The earth contact of our outdoor socket is a brass tube split into two tines by a 1 mm slit, and brass relaxes with age. I want a separate spring round the tines that adds about 15 N to each, for good.

The tines are 10 mm outside. They carry a groove 4.2 mm wide and 0.2 mm deep, starting 2 mm behind the tip. With no pin in, the tines lean inward by about 0.15 mm each at the groove; an 8 mm pin spreads them again. The spring is pushed on over the tip, and must then stay in the groove by itself. The contact stands in a plastic tube of 11.2 mm bore, which the spring must not touch. One per socket, 100,000 a year.

Fifteen newtons in a radial gap of about 0.8 mm calls for thin, hard strip. Stainless 301 spring strip needs no plating outdoors. It is cropped and wrapped in one pass on a multi-slide press.

The band is 4 mm wide, so it fits the groove with 0.2 mm to spare, and 0.4 mm thick. Seated, it is 9.3 mm inside and 10.1 mm outside, clear of the tube. It then wraps 214 degrees: more than half a turn, so it holds on to both tines and cannot slip off sideways. The opening lies over one slit, and each end runs out straight for 0.6 mm.

Bending is greatest at the middle of the bow: 15 N × 4.85 mm = 73 N mm, on a section modulus of 4 × 0.4² / 6 = 0.107 mm³, gives about 680 MPa. Hard-rolled 301 carries that.

A band formed to its seated size would be too weak. Fifteen newtons open the bow by π × 15 × 4.85³ / (2 × 190,000 × 0.0213) = 0.66 mm, but the pin opens it by 0.3 mm at most, which is worth 7 N. So the press forms it tighter, and the model shows it free: 8.9 mm inside, with the same length of strip wrapping 223 degrees. A pin then holds it at 9.5 to 9.6 mm, for about 15 N. Pushing it on over the tip, about 9.7 mm across, takes it briefly to some 820 MPa, still below the 965 MPa or so at which full-hard 301 yields. The chamfer on the tip starts at 9.0 mm across, too wide for the free band to ride up, so a tapered plug set against the tip must open it first.

The model, in CadQuery:

```python
"""Earth band, free, as the press forms it; the tines spring it open."""

import math

import cadquery as cq

PHASE_PIN = 6
EARTH_PIN = 8
NOSE = {PHASE_PIN: 28.5, EARTH_PIN: 34.5}  # the earth makes first and breaks last
TINE_T = 1
CLOSED = 0.18
SLIT_END = 6
BAND_T, BAND_W, BAND_AT, BAND_SUNK, BAND_ANGLE, BAND_LEG = 0.4, 4, 2, 0.2, 214, 0.6
BAND_SHIFT = {pin: CLOSED * (1 - (BAND_AT + BAND_W / 2) / (nose - SLIT_END)) for pin, nose in NOSE.items()}
BAND_R = {pin: pin / 2 + TINE_T - BAND_SUNK - BAND_SHIFT[pin] for pin in NOSE}
BAND_PRELOAD = 0.2  # formed this much under its seated radius, for about 15 N on a pin
pin = EARTH_PIN

inner = BAND_R[pin] - BAND_PRELOAD
# BAND_ANGLE is the wrap when seated; the same strip wraps further when free
half = math.radians(BAND_ANGLE / 2) * (BAND_R[pin] + BAND_T / 2) / (inner + BAND_T / 2)
outer = inner + BAND_T


def leg_point(radius, along, side):
    """Point on a leg, at a distance along it from the end of the bow."""
    x = radius * math.cos(half) - along * math.sin(half)
    y = radius * math.sin(half) + along * math.cos(half)
    return x, side * y


result = (
    cq.Workplane("XY")
    .moveTo(*leg_point(outer, BAND_LEG, -1))
    .lineTo(*leg_point(outer, 0, -1))
    .threePointArc((outer, 0), leg_point(outer, 0, 1))
    .lineTo(*leg_point(outer, BAND_LEG, 1))
    .lineTo(*leg_point(inner, BAND_LEG, 1))
    .lineTo(*leg_point(inner, 0, 1))
    .threePointArc((inner, 0), leg_point(inner, 0, -1))
    .lineTo(*leg_point(inner, BAND_LEG, -1))
    .close()
    .extrude(BAND_W)
)
```
